The rubber plug of a charging port hangs on a strap, 11 mm wide and 1.2 thick, so that it can't be lost in the pool. This part fixes the strap's end to the underside of the robot. Measure from the flat on which the strap lies and from the axis of the 2.9 mm screw hole in it. The flat is the floor of a groove about 12.5 mm wide, which starts 7.3 mm behind the hole and runs on toward the port; its mouth is 5.5 mm away, and nothing may stand out of it. The strap has a 5.4 mm hole round the screw, whose head is 5.5 mm across and 2.4 high. A pull of about 10 N draws the plug, and the strap is bent sharply every time. 40,000 a year, in pool water.

Rubber under a screw creeps, and the screw then works loose. So a collar, 5.2 mm across and 1 high, passes through the strap's hole and rests on hard plastic. The screw can be tight while the 1.2 mm strap is squeezed only to 1 mm.

The plate measures 12 × 14 mm and covers the strap's full width with a little room in the groove. It is 3.2 mm thick, and the screw's head sinks 1.4 mm into it. From the groove's floor this adds up to 1 + 3.2 + 1 = 5.2 mm, just inside the 5.5.

On the port's side the strap bends over the plate's edge each time the plug is drawn. A sharp edge can cut into the rubber, so this one is rounded to a radius of 1.5 mm over the plate's full 12 mm. The two corners on that side are square in plan: with a radius of 1 mm, like those at the back, they would leave only 10 mm of straight edge for a strap of 11. A tab 2.6 mm wide, reaching on toward the port, would only put the whole bend on the middle of the strap, so the plate has none.

ABS is stiff enough for 10 N, and a simple two-part mould forms it all, with the parting at half the plate's thickness.

The part in build123d (millimetres):

```python
"""Strap clamp. Its outer face lies on z = 0 and Z points into the robot, so the groove's floor is at z = 4.2. The screw's axis is Z, and the port lies toward +Y."""

import math
from build123d import *

PASSAGE = 3.2
COLLAR, SQUEEZED = 5.2, 1  # diameter and height of the collars that carry a screw's load through rubber 1.2 thick
STRAP_WIDTH = 11
STRAP_CLAMP = 3.2
CLAMP_SEAT = 1.4
STRAP_BEND_R = 1.5  # rounding of the edge over which the strap bends


def lean(height, draft=1.0):
    return height * math.tan(math.radians(draft))


def outline(points):
    """A sketch through corners (x, y), or (x, y, radius) where they are rounded."""
    with BuildSketch() as sketch:
        with BuildLine():
            Polyline(*[p[:2] for p in points], close=True)
        make_face()
        for x, y, *radius in points:
            if radius and radius[0] > 0:
                fillet(sketch.vertices().sort_by_distance((x, y, 0))[0], radius[0])
    return sketch.sketch


def turned(points):
    """A solid of revolution about Z through (radius, z) corners."""
    with BuildPart() as body:
        revolve(Plane.XZ * outline(points), Axis.Z)
    return body.part


def prism(points, z0, z1, draft=1.0):
    """An outline drawn from z0 to z1, up or down, narrowing by the draft on its way."""
    face = (points if isinstance(points, Sketch) else outline(points)).face()
    with BuildPart() as body:
        extrude(face if face.normal_at().Z > 0 else -face, abs(z1 - z0), taper=draft)
        if z1 < z0:
            mirror(about=Plane.XY, mode=Mode.REPLACE)
    return Pos(0, 0, z0) * body.part


def peg(d, z0, z1, draft=1.0):
    """A round boss or hole of diameter d at z0, narrowing toward z1."""
    return turned([(0, z0), (d / 2, z0), (d / 2 - lean(abs(z1 - z0), draft), z1), (0, z1)])


def both(size):
    return -size / 2, size / 2


with BuildPart() as clamp:
    (x0, x1), (y0, y1) = both(STRAP_WIDTH + 1), both(14)
    add(prism([(x0, y0, 1), (x1, y0, 1), (x1, y1), (x0, y1)], 0, STRAP_CLAMP, 0))  # square toward the port, so that the rounding runs the full width
    fillet(clamp.edges().sort_by_distance((0, y1, STRAP_CLAMP))[0], STRAP_BEND_R)
    add(peg(COLLAR, STRAP_CLAMP, STRAP_CLAMP + SQUEEZED))
    add(peg(6.2, 0, CLAMP_SEAT), mode=Mode.SUBTRACT)  # sinks the screw's head
    add(peg(PASSAGE, 0, STRAP_CLAMP + SQUEEZED, 0), mode=Mode.SUBTRACT)

result = clamp.part
```
